We need the floor of a spraying drone's electronics bay. Datum: craft centre, x right, y rearward.

Six arm blocks, 36 wide, stand on it every 60° from x, between radius 142 and 189. Each takes M3 screws at radius 148 and 182, 14 either side of its centre line, and has 5 mm pegs on that line at 165 and 182. M3 spacers stand on the same lines at 100 and 120, and at (0, 129) and (±9.5, 112.5).

Below hang gear clamps, M4 at (±76, ±105.6) and (±76, ±131.6), and tank posts, M5 at (±128, ±70). A circuit board takes M3 at (±38, ±22). Cable sockets of 10 mm sit at (±142, -45). Midway between arms, 2.7 mm wall pegs sit 166.5 out, 50 each side.

Each arm pushes or pulls with 1.3 kN; the posts carry 16 kg. Water must drain from the bay. Weight counts. 200 a year.

Everything here is a hole pattern in a flat part, so I mill it from sheet in one setting. That also keeps the six arms true to each other.

The 1.3 kN from an arm, spread over a block's 36 mm width less two screw holes, makes only 29 MPa in 1.5 mm sheet. If the four screws took it alone, each would press 325 N on 3 x 1.5 mm, or 72 MPa. I choose 7075-T6, whose yield is about twice that of 6061 at the same weight, which gives the thin sheet a reserve round its holes.

The outline has twelve sides: a 46 mm edge at each arm, 189 mm from the centre, and straight cuts between, with corners rounded to 4 mm.

Screw holes are 3.2, 4.3 and 5.3 mm. The arm pegs get closer holes, 5.1 mm, because they set the arms' direction. Wall pegs get 3 mm and the sockets 10.2 mm. Two 3 mm holes at (0, ±157), just inside the walls, let water out.

CAD program (CadQuery, mm):

```python
"""Bottom plate."""

import math
import cadquery as cq

CLEAR = {3: 3.2, 4: 4.3, 5: 5.3}  # ISO 273 fine clearance holes
ARM_COUNT = 6
ARM_ANGLES = [k * 360 // ARM_COUNT for k in range(ARM_COUNT)]
PLATE_R = 189
PLATE_FLAT = 46
PLATE_CORNER = 4
FLOOR_T = 1.5
PANEL_R = 168
PANEL_T = 1.5
PEG_X = 50
PEG_HOLE = 3
WEEP_HOLES, WEEP_D = ((0, -157), (0, 157)), 3  # they drain the bay and vent the barometer
SPACER_R = (100, 120)
FLOOR_SOCKETS = ((142, -45), (-142, -45))
FLOOR_SOCKET_D = 10
BLOCK_SCREWS = [(x, y) for x in (-41, -7) for y in (-14, 14)]
BLOCK_CLAMP_X = -37
WAIST_X = -24
BLOCK_PEGS, BLOCK_PEG_D = ((WAIST_X, 0), (-7, 0)), 5  # they locate the arm on the bottom plate
MAST_Y = 118
MAST_CIRCLE = 11
BOARD_HOLES = [(x, y) for x in (-38, 38) for y in (-22, 22)]
CLAMP_SCREW = 13
CLAMP_X = (PLATE_R + BLOCK_CLAMP_X) * math.cos(math.radians(60))
HOOP_Y = (PLATE_R + BLOCK_CLAMP_X) * math.sin(math.radians(60)) - CLAMP_SCREW
HANGERS = [(x, y) for x in (-128, 128) for y in (-70, 70)]


def polar(r, angle):
    return r * math.cos(math.radians(angle)), r * math.sin(math.radians(angle))


def turned_by(points, angle):
    c, s = polar(1, angle)
    return [(x * c - y * s, x * s + y * c) for x, y in points]


PLATE_SCREWS = [p for a in ARM_ANGLES for p in turned_by([(PLATE_R + x, y) for x, y in BLOCK_SCREWS], a)]
SPACERS = [polar(r, a) for a in ARM_ANGLES for r in SPACER_R]
HOOP_CLAMPS = [(x, y) for y in (-HOOP_Y, HOOP_Y) for x in (-CLAMP_X, CLAMP_X)]
CLAMP_HOLES = [(x, y + math.copysign(1, y) * s) for s in (CLAMP_SCREW, -CLAMP_SCREW) for x, y in HOOP_CLAMPS]
MAST_HOLES = [polar(MAST_CIRCLE, a) for a in (90, 210, 330)]
MAST_SPACERS = [(x, MAST_Y + y) for x, y in MAST_HOLES]  # they tie the antenna mast, which stands on the bay's roof, to this plate too; that keeps its first mode (90 Hz) above the rotors' hover speeds
PANEL_PEG_HOLES = [p for a in ARM_ANGLES for p in turned_by([(x, PANEL_T - PANEL_R) for x in (-PEG_X, PEG_X)], a)]
BLOCK_PEG_HOLES = [p for a in ARM_ANGLES for p in turned_by([(PLATE_R + x, y) for x, y in BLOCK_PEGS], a)]


def body_plate(t):
    """The outline, with the holes for the arm blocks' screws and the spacers."""
    outline = [p for a in ARM_ANGLES for p in turned_by([(PLATE_R, -PLATE_FLAT / 2), (PLATE_R, PLATE_FLAT / 2)], a)]
    return (
        cq.Workplane("XY")
        .polyline(outline)
        .close()
        .extrude(t)
        .edges("|Z")
        .fillet(PLATE_CORNER)
        .faces(">Z")
        .workplane(origin=(0, 0, 0))
        .pushPoints(PLATE_SCREWS + SPACERS + MAST_SPACERS)
        .hole(CLEAR[3])
    )


plate = body_plate(FLOOR_T)
for places, d in ((BOARD_HOLES, CLEAR[3]), (CLAMP_HOLES, CLEAR[4]), (HANGERS, CLEAR[5]), (FLOOR_SOCKETS, FLOOR_SOCKET_D + 0.2),
                  (PANEL_PEG_HOLES, PEG_HOLE), (BLOCK_PEG_HOLES, BLOCK_PEG_D + 0.1), (WEEP_HOLES, WEEP_D)):
    plate = plate.faces(">Z").workplane(origin=(0, 0, 0)).pushPoints(places).hole(d)

result = plate
```
